Oxygen and acetylene enter a turning hose drum through this fixed shaft. Datum: the flange's inner face; distances run into the drum.

- The flange sits in an 84.4 mm seat behind a 3 mm plate, held by two M5 screws at 36 mm radius. The head passes a 57 mm hole with its fittings on.
- A bush of 28.2 mm bore, 10 mm long, turns next to the flange and brings up to 400 N.
- Beyond it, from 11 to 71 mm, turns a body of 22 mm bore. Its gas galleries, 7 mm wide, are centred at 28 mm for oxygen and 56 mm for fuel, with a vent at 42 mm. A circlip must keep it on.
- Each supply ends in an M12 × 1 nipple, left-hand for fuel, with a 10 × 1.5 O-ring, then a nut 25.4 mm over corners, from 9 to 27 mm beyond the port's face.
- 20 bar; gas ways 5 mm or wider; one failed seal must not mix the gases.
- Oxygen-clean; 4,000 a year.

The shape joins an 84 mm flange to a 22 mm stem, so it is hot forged in brass CW617N and then machined. Its copper content, below 70%, suits acetylene.

Two 5.5 mm drillings run side by side, 8 mm apart, with 2.5 mm of brass between them and 2.5 mm under the seal grooves. Each is drilled from the tip, closed there by a pressed plug, and opens sideways into its gallery.

Four O-rings of 2 mm cord sit in 18.5 mm grooves, one on each side of each gallery. In the 22 mm bore they are squeezed by 12.5%, which keeps drag low. The vent lies between the middle two, so a leak past either goes to air.

The inlets lean out by 15° each. The supply nuts then clear each other by about 9 mm; at 10° they would almost touch. The 28 mm neck carries the bush, so the stem and its seals take no side load.

The part in FreeCAD (millimetres):

```python
"""Swivel shaft. z = 0 is the inner face of its flange; the stem runs into the drum along -z."""

import FreeCAD as App
import Part
from FreeCAD import Vector
from math import cos, radians, tan

STEM_D, DRILLING, DRILLING_X, NECK_D, NECK_L = 22, 5.5, 4, 28, 11
BODY_L = 60
PORTS = (17, 45)
GALLERY_W = 7
STEM_L = NECK_L + BODY_L + 5
SEALS = (8, 26, 36, 54)
SEAL_D = 18.5
SEAL_W = 2.7
STEM_GROOVES = sorted([(z, SEAL_W) for z in SEALS] + [(z, GALLERY_W) for z in PORTS])
SHAFT_FLANGE_R = 42
SHAFT_FLANGE_T = 7
SHAFT_SCREW_R = 36
HEAD_R = 24.5
HEAD_W = 21
INLET_ANGLE, INLET_Z, INLET_L = 15, -10, 40
PLUG_D = 6
PLUG_SEAT = 6.5
PORT_D = 12
PORT_PITCH = 1
TAP_L = 15.5
PORT_DEPTH = 17.3
RELIEF_L = 2.5
GLAND_D = 12.8
GLAND_MOUTH = 13.7
STEM_PLAY, CLIP_D, CLIP_W, CLIP_Z = 0.06, 21, 1.3, BODY_L + 0.2  # groove for a DIN 471 circlip


def polygon(corners):
    """Flat face with the given corners."""
    return Part.Face(Part.makePolygon(corners + corners[:1]))


def turned(points):
    """Revolves an outline of (radius, z) about the z axis."""
    outline = polygon([Vector(x, 0, z) for x, z in points])
    return outline.revolve(Vector(0, 0, 0), Vector(0, 0, 1), 360)


def groove(d, z, width):
    """Ring that cuts a groove down to d, from z upward."""
    base = Vector(0, 0, z)
    return Part.makeCylinder(STEM_D, width, base).cut(Part.makeCylinder(d / 2, width, base))


def shaft_head():
    """The forged flange and the block of both inlets, with their faces machined."""
    slope = tan(radians(INLET_ANGLE))
    ridge = INLET_Z + INLET_L / cos(radians(INLET_ANGLE)) + DRILLING_X * slope
    profile = [(-30, 0), (30, 0), (30, ridge - 30 * slope), (0, ridge), (-30, ridge - 30 * slope)]
    block = polygon([Vector(x, -HEAD_W, z) for x, z in profile]).extrude(Vector(0, 2 * HEAD_W, 0))
    w = HEAD_W / 2
    s = HEAD_R - w
    slot = Part.Wire([
        Part.LineSegment(Vector(-s, -w, 0), Vector(s, -w, 0)).toShape(),
        Part.Arc(Vector(s, -w, 0), Vector(HEAD_R, 0, 0), Vector(s, w, 0)).toShape(),
        Part.LineSegment(Vector(s, w, 0), Vector(-s, w, 0)).toShape(),
        Part.Arc(Vector(-s, w, 0), Vector(-HEAD_R, 0, 0), Vector(-s, -w, 0)).toShape(),
    ])
    block = block.common(Part.Face(slot).extrude(Vector(0, 0, ridge + 1)))
    # the forged top of the flange remains around the block
    r, top = SHAFT_FLANGE_R + 1, SHAFT_FLANGE_T + 1
    profile = [(-r, 0), (r, 0), (r, top), (0, top + 2.3), (-r, top)]
    hub = polygon([Vector(-r, y, z) for y, z in profile]).extrude(Vector(2 * r, 0, 0))
    hub = hub.common(Part.makeCylinder(HEAD_R + 1, INLET_L))
    flange = Part.makeCylinder(SHAFT_FLANGE_R, SHAFT_FLANGE_T)
    return flange.fuse(hub).removeSplitter().fuse(block).removeSplitter()


r, clip = (STEM_D - STEM_PLAY) / 2, NECK_L + CLIP_Z
stem = turned([
    (0, 0), (NECK_D / 2, 0), (NECK_D / 2, 0.2 - NECK_L), (r, 0.2 - NECK_L),
    (r, 2 - STEM_L), (r - 0.8, -STEM_L), (0, -STEM_L),
])
for z, width in STEM_GROOVES:
    stem = stem.cut(groove(SEAL_D, -NECK_L - z - width / 2, width))
stem = stem.cut(groove(CLIP_D, -clip - CLIP_W, CLIP_W))

# A gas drilling, with a reamed seat at its mouth into which a plug is pressed down to the step.
plugged = turned([
    (0, -STEM_L),
    (PLUG_D / 2, -STEM_L),
    (PLUG_D / 2, PLUG_SEAT - STEM_L),
    (DRILLING / 2, PLUG_SEAT - STEM_L),
    (DRILLING / 2, INLET_Z),
    (0, INLET_Z + 0.3 * DRILLING),
])

# M12 x 1 port for a nipple, with the drilling below it; its face is at INLET_L.
# The port at +x is oxygen's; the one at -x is fuel's, and is tapped left-hand.
core = PORT_D - PORT_PITCH
inlet = turned([
    (0, INLET_L),
    (GLAND_MOUTH / 2, INLET_L),
    (GLAND_D / 2, INLET_L - (GLAND_MOUTH - GLAND_D) / 2 / tan(radians(30))),
    (GLAND_D / 2, INLET_L - RELIEF_L),
    (PORT_D / 2, INLET_L - RELIEF_L),
    (PORT_D / 2, INLET_L - TAP_L),
    (core / 2, INLET_L - TAP_L),
    (core / 2, INLET_L - PORT_DEPTH),
    (DRILLING / 2, INLET_L - PORT_DEPTH - 0.3 * (core - DRILLING)),
    (DRILLING / 2, 0),
    (0, -0.3 * DRILLING),
])

result = shaft_head().fuse(stem).removeSplitter()
for way, port in zip((1, -1), PORTS):
    gallery = Part.makeCylinder(DRILLING / 2, STEM_D - DRILLING_X)
    gallery.Placement = App.Placement(
        Vector(way * DRILLING_X, 0, -NECK_L - port),
        App.Rotation(Vector(0, 1, 0), Vector(0, 0, way), Vector(way, 0, 0)),
    )
    screw = Part.makeCylinder(5 / 2, SHAFT_FLANGE_T + 2, Vector(0, way * SHAFT_SCREW_R, -1))
    tilted = inlet.rotated(Vector(0, 0, 0), Vector(0, 1, 0), way * INLET_ANGLE)
    result = (
        result.cut(plugged.translated(Vector(way * DRILLING_X, 0, 0)))
        .cut(gallery)
        .cut(tilted.translated(Vector(way * DRILLING_X, 0, INLET_Z)))
        .cut(screw)
    )
result = result.removeSplitter()
Part.show(result)
```
